- On a 30 mm lift shaft, this part keeps a ball bearing's inner ring at its distance from a reducer's hollow hub.
- Datum: the hub's end face, 44 mm in diameter. The inner ring's near face lies 241 mm further out.
- The bearing is a 6206. Its inner ring is about 40 mm over the shoulder; nothing may touch the seal or the outer ring.
- An M8 screw in the shaft's end clamps the whole row of parts together, with up to 16 kN. The row ends 0.5 mm beyond the shaft's end, so that the screw's washer bears on the row alone.
- It turns with the shaft at up to 100 rpm, in both directions, and carries no torque.
- Dry, dusty hall; no upkeep.
- 600 a year.

The end screw's force has to run from the inner ring to the hub without crossing the balls. A plain tube round the shaft does this, and only its two end faces matter.

Precision steel tube needs no turning inside or outside. Its standard walls go from 3 to 3.5 and 4 mm, and I take 38 × 3.5 mm. A 3.6 mm wall is sold only as ordinary seamless tube, which may be an eighth too thick: its 30.8 mm bore could shrink to 29.9 mm and not pass the shaft. The bore of the precision tube is 31 mm, and slides over the 30 mm shaft with 0.5 mm all round. Its outside is 1 mm inside the inner ring's shoulder, and still 0.5 mm at the bottom, where the loose tube hangs low on the shaft, so it can't rub on the seal. At the other end it lies on the 44 mm hub, except where the hub's keyway opens.

The 3.5 mm wall has 379 mm² of section, so 16 kN presses it with 42 MPa. That is far below yield, and the clamped row stays tight.

The ends must be square, or the clamp force would bend the shaft. A saw leaves them 0.1 to 0.2 mm out, so I saw the tube 1 mm too long and face both ends on a lathe, to 241 ± 0.1 mm and parallel within 0.02 mm. A tube 0.5 mm short could let the washer land on the shaft and leave the row loose. Zinc plating keeps off rust.

The model, in build123d:

```python
"""Shaft spacer. Backs a bearing's inner ring against the reducer's hub, so that the end screw's force passes no ball."""

from build123d import *

UP = (0, 0, 1)
CUT = Mode.SUBTRACT
SIDE_Y = (284, 294)
LIFT_BEARING = (30, 62, 16)
HOUSING_L = 20
SPACER_TUBE = (38, 3.5)  # outside and wall, a standard size of precision tube
LIFT_BOX = (90, 111, 80, 72)  # right-angle reducer: cube, centre to motor face, motor flange, hole pitch


def aim(at, way, x=None):
    """The place at a point whose z points that way."""
    return Plane(origin=at, z_dir=way, x_dir=x).location


def rods(d, spots, way, length, mode=Mode.ADD):
    with Locations(*[aim(p, way) for p in spots]):
        Cylinder(d / 2, length, align=(Align.CENTER, Align.CENTER, Align.MIN), mode=mode)


def rod(d, z, mode=Mode.ADD):
    rods(d, [(0, 0, z[0])], UP, z[1] - z[0], mode)


def ring(bore, outside, width):
    with BuildPart() as part:
        rod(outside, (0, width))
        rod(bore, (0, width), CUT)
    return part.part


SPACER_Y = (LIFT_BOX[0] / 2 + 2, SIDE_Y[0] + HOUSING_L - LIFT_BEARING[2])

d, wall = SPACER_TUBE

result = ring(d - 2 * wall, d, SPACER_Y[1] - SPACER_Y[0])
```
